In a sample changer, tagged magazines stop under a beam, where a 13.56 MHz reader identifies them. Design the housing that closes the reader in against the beam's underside.

Datum: midway between two M3 threads in the beam, at x ±38.5, y 0.

- Reader module: 56 x 32 mm, centred at x 0, y +7, at most 5 mm high. It is glued to a 1.5 mm window that closes the housing from below, held by the same two screws.
- Lead: goes up through an 11.5 mm hole in the beam at x -8, y -3, in a slit grommet made for an 11 mm hole.
- Magazines pass 17.5 mm below the beam. The screw heads stand 1.65 mm below the window.
- Room: y -27 to +32, and x up to +45.
- The housing must not weaken the antenna's field.
- Load: its own weight and a careless hand.
- Quantity: 120 a year.

A closed metal ring round the antenna would take up its field, so the case is plastic. At 120 a year a mould does not pay, and white ABS mills cleanly.

The height comes from the gap: 17.5 mm less the window's 1.5 and the heads' 1.65 leaves 14.35. I make the case 13 mm high, so magazines pass with 1.35 mm to spare. A 66 x 37 mm pocket, 10.5 mm deep, gives the module 5 mm at each end and 2.5 mm at each side. It leaves a 2.5 mm roof, which the grommet's 11 mm hole pierces.

The ends stay solid for 11 mm, so the M3 screws clamp through full-height material and do not bow a thin wall. The pocket's corners have a 5 mm radius for the cutter, the outside ones 3 mm. The outline runs out to a slanted tail on the left.

The part in CadQuery (millimetres):

```python
"""Reader case. x and y run from the brief's datum; z 0 is the lower face, on the window, and the beam's underside lies at z 13."""

import cadquery as cq

READER_L, READER_H, READER_WALL = 88, 13, 2.5
READER_FRONT, READER_BACK, READER_TAIL = -14, 28, 29  # front and back from the line of its screws; the tail past the left end
READER_LEAD = -8, -3
BUSH_D = 11
SCREW_CLEAR = 3.4
READER_SCREWS = [(s * (READER_L / 2 - 5.5), 0) for s in (-1, 1)]


def panel(left, right, front, back, radius, height):
    return (
        cq.Workplane("XY")
        .center((left + right) / 2, (front + back) / 2)
        .rect(right - left, back - front)
        .extrude(height)
        .edges("|Z")
        .fillet(radius)
    )


case = (
    cq.Workplane("XY")
    .polyline([
        (-READER_L / 2, READER_FRONT),
        (READER_L / 2, READER_FRONT),
        (READER_L / 2, READER_BACK),
        (-READER_L / 2 - READER_TAIL, READER_BACK),
    ])
    .close()
    .extrude(READER_H)
    .edges("|Z")
    .fillet(3)
)

case = case.cut(
    panel(11 - READER_L / 2, READER_L / 2 - 11, READER_FRONT + READER_WALL, READER_BACK - READER_WALL, 5, READER_H - READER_WALL)
)

case = (
    case.faces(">Z").workplane(origin=(0, 0, READER_H))
    .pushPoints([READER_LEAD])
    .hole(BUSH_D)
    .faces(">Z").workplane(origin=(0, 0, READER_H))
    .pushPoints(READER_SCREWS)
    .hole(SCREW_CLEAR)
)

result = case
```
